When a robot tool floats back on its slide, two stops side by side catch it and define its home position.

- Each screws into an M5 hole, 11.5 mm deep with a 6 mm mouth, in the end face of an aluminium block.
- The mating leg is steel at 30 HRC, 12 mm wide, and must come to rest 4 mm from the block's face.
- Both stops have to meet their legs together, or the slide is twisted.
- Load: up to 1.75 kN each if the tool overtravels; up to about 0.55 kN at every normal landing.
- A plate lies 8.5 mm below the axis.
- It is tightened and changed with a spanner, in a dry and dusty workshop.
- Two per slide, 600 a year.

Home must not wander as the stop wears, so its face has to be hard. I turn it from 16MnCr5 hexagon bar and case harden the face; the hexagon comes with the bar and takes the spanner. The faces are then ground in pairs, so that two stops from one pair stand equally high, at 4 mm. Nickel plating finishes it.

The hexagon is 10 mm across flats. Its corners reach 5.8 mm from the axis, clear of the plate at 8.5. With the leg off, a socket spanner about 15 mm across clears the plate too; an open one, some 22 mm across, fouls it. Outside the hole's 6 mm mouth it bears on 58 mm² of aluminium, so 1.75 kN gives 30 MPa there. The contact face is 9.4 mm across, with the corners turned off at 30 degrees. The stud is 10 mm long and stays 1.5 short of the hole's end. A relief with a rounded root lets the shoulder seat flat.

The model, in build123d:

```python
"""Home stop, drawn upright: its axis is Z, the shoulder that lies on the block's face is at z = 0, and the hard face is on top."""

from math import radians, sqrt, tan
from typing import NamedTuple
from build123d import *

class Metric(NamedTuple):
    """A thread, with the hole and the counterbore for its ISO 4762 screw."""

    d: float
    pitch: float
    clear: float = 0
    sink: float = 0
    head_d: float = 0
    socket: float = 0

    @property
    def core(self):
        return round(self.d - self.pitch, 1)


M5 = Metric(5, 0.8)
edge = 0.5  # by which the turned outline passes the hexagon's corners
relief_r = 0.5  # root of a thread relief
stop_af, stop_face_d, stop_height, stop_crown = 10, 9.4, 4, 30
stop_stud = 10


def thread_relief(thread):
    """Diameter and width of the relief at a male thread's shoulder."""
    return round(thread.d - 1.6 * thread.pitch, 1), 2 * thread.pitch


def stud(thread, length):
    """The half section of a threaded stud below z = 0, from its relief to its tip."""
    relief_d, relief_width = thread_relief(thread)
    r, root = thread.d / 2, relief_d / 2
    return [(root, 0), (root, -relief_width), (r, -relief_width - (r - root)), (r, -length + (r - root)), (root, -length)]


def round_relief(section, thread):
    fillet(section.vertices().sort_by_distance((thread_relief(thread)[0] / 2, 0, 0))[0], relief_r)


af = stop_af
face_d = stop_face_d
height = stop_height
thread = M5
stud_length = stop_stud

face_r, outer_r = face_d / 2, af / sqrt(3) + edge
with BuildPart() as stop:
    with BuildSketch(Plane.XZ) as section:
        with BuildLine():
            Polyline((0, height), (face_r, height), (outer_r, height - (outer_r - face_r) * tan(radians(stop_crown))), (outer_r, 0),
                     *stud(thread, stud_length), (0, -stud_length), close=True)
        make_face()
        round_relief(section, thread)
    revolve(axis=Axis.Z)
    with BuildSketch():
        RegularPolygon(af / 2, 6, major_radius=False)
    extrude(amount=height + stud_length, both=True, mode=Mode.INTERSECT)

result = stop.part
```
